This shaft carries one drive wheel of a household robot and takes its torque from a coupling. Distances run along the shaft from the outer face of the outer bearing, positive toward the wheel.

- Two 6001 bearings (12 x 28 x 8) fill -30 to 0, with a 14 mm spacer between them. The shaft must hold their inner rings together endwise.
- A fixed cover with an 18 mm bore lies at 0 to 1.5.
- The wheel's hub, bore 12 with a 4 mm keyway, fills 7 to 37. It is pulled off outward for service, and must be held endwise.
- The coupling's hub, bore 8, fills -46 to -36, with an M4 set screw at -41.
- Torque to 4.5 N m. At worst the wheel, 110 mm across, takes 250 N upward and 150 N sideways at the tread, centred at 22.
- Wet floors and cleaning water.
- 20 a year.

Water on the floor decides for stainless steel, and 303 turns well. The shaft is turned from both ends in collets, then keyway and flat are milled in one set-up.

A collar 16 mm across and 7 mm long separates bearing and wheel. It presses on the inner ring only and runs 1 mm clear of the cover. At the other end an 11.5 mm groove takes a circlip, which closes the bearing set. The bearing seat is 12.01 mm for a tight fit, and the land before it 11.96 mm, so the bearings slide on easily as far as the seat.

At the middle of the outer bearing the worst load bends the shaft with 250 × 26 + 150 × 55 = 14,750 N mm. On 12 mm that is 87 MPa, well under the steel's yield.

The wheel sits on a 20 mm key and is held by a screw in an M5 thread, 14 mm deep, in the shaft's end. The 8 mm stub has a flat for the set screw.

The model, in OpenSCAD:

```openscad
// Axle, along Z with the wheel toward +z. z = 0 is the robot's middle; the outer face of the outer bearing lies at z = 188.

$fn = 96;
eps = 0.01;

PITCH = 0.8;  // M5
WHEEL_W = 30;
WHEEL_X = 210;
AXLE_D = 12;
COLLAR_D = 16;
STUB_D = 8;
FLAT_AT = 3;
MOTOR_X = WHEEL_X - 96;
CARRIER_X = WHEEL_X - 22;
BEARING_W = 8;
SPACER_L = 14;
SEAT_X = CARRIER_X - 2 * BEARING_W - SPACER_L;
CLIP_GROOVE = 11.5;  // groove for a DIN 471 circlip
CLIP_W = 1.1;
COUPLING_X = MOTOR_X + 25;
AXLE_FROM = COUPLING_X + 4;
STUB_L = 10;
AXLE_TO = WHEEL_X + WHEEL_W / 2 - 1;
KEY_L = 20;  // DIN 6885 key, in a P9 keyway
KEY_DEPTH = 2.5;
KEYWAY_W = 3.97;

END_THREAD = 14;
EDGE_BREAK = 0.5;


// Revolves an outline of (radius, z) points about Z.
module turn(profile) {
    rotate_extrude() polygon(profile);
}

// A thread along Z from the face at z = at, with its tapping drill running on below it.
module tapped_hole(d, depth, at, way) {
    core = (d - PITCH) / 2;
    drilled = depth + 3 * PITCH;
    profile = [[0, -eps], [d / 2, -eps], [d / 2, depth], [core, depth], [core, drilled], [0, drilled + 0.6 * core]];
    turn([for (p = profile) [p[0], at + way * p[1]]]);
}

// From the coupling to the wheel: stub, circlip land, bearing seat (k6), collar, wheel seat.
module axle_body() {
    stub = STUB_D / 2 - 0.01;
    land = AXLE_D / 2 - 0.02;
    seat = AXLE_D / 2 + 0.005;
    collar = COLLAR_D / 2;
    hub = AXLE_D / 2 - 0.01;
    c = EDGE_BREAK;
    shoulder = AXLE_FROM + STUB_L;
    wheel = WHEEL_X - WHEEL_W / 2;

    turn([
        [0, AXLE_FROM],
        [stub - c, AXLE_FROM], [stub, AXLE_FROM + c], [stub, shoulder],
        [land - c, shoulder], [land, shoulder + c], [land, SEAT_X - CLIP_W],
        [seat, SEAT_X], [seat, CARRIER_X],
        [collar, CARRIER_X], [collar, wheel],
        [hub, wheel], [hub, AXLE_TO - c], [hub - c, AXLE_TO],
        [0, AXLE_TO]
    ]);
}

module clip_groove() {
    groove = SEAT_X - CLIP_W;
    turn([[CLIP_GROOVE / 2, groove], [AXLE_D, groove], [AXLE_D, SEAT_X], [CLIP_GROOVE / 2, SEAT_X]]);
}

module stub_flat() {
    translate([-STUB_D, FLAT_AT, AXLE_FROM - eps])
        cube([2 * STUB_D, STUB_D - FLAT_AT, STUB_L - 1 + eps]);
}

module keyway() {
    translate([0, AXLE_D, WHEEL_X])
        rotate([90, 0, 0])
            linear_extrude(AXLE_D / 2 + KEY_DEPTH)
                hull()
                    for (side = [-1, 1])
                        translate([0, side * (KEY_L - KEYWAY_W) / 2])
                            circle(d = KEYWAY_W);
}

difference() {
    axle_body();
    clip_groove();
    tapped_hole(5, END_THREAD, AXLE_TO, -1);
    stub_flat();
    keyway();
}
```
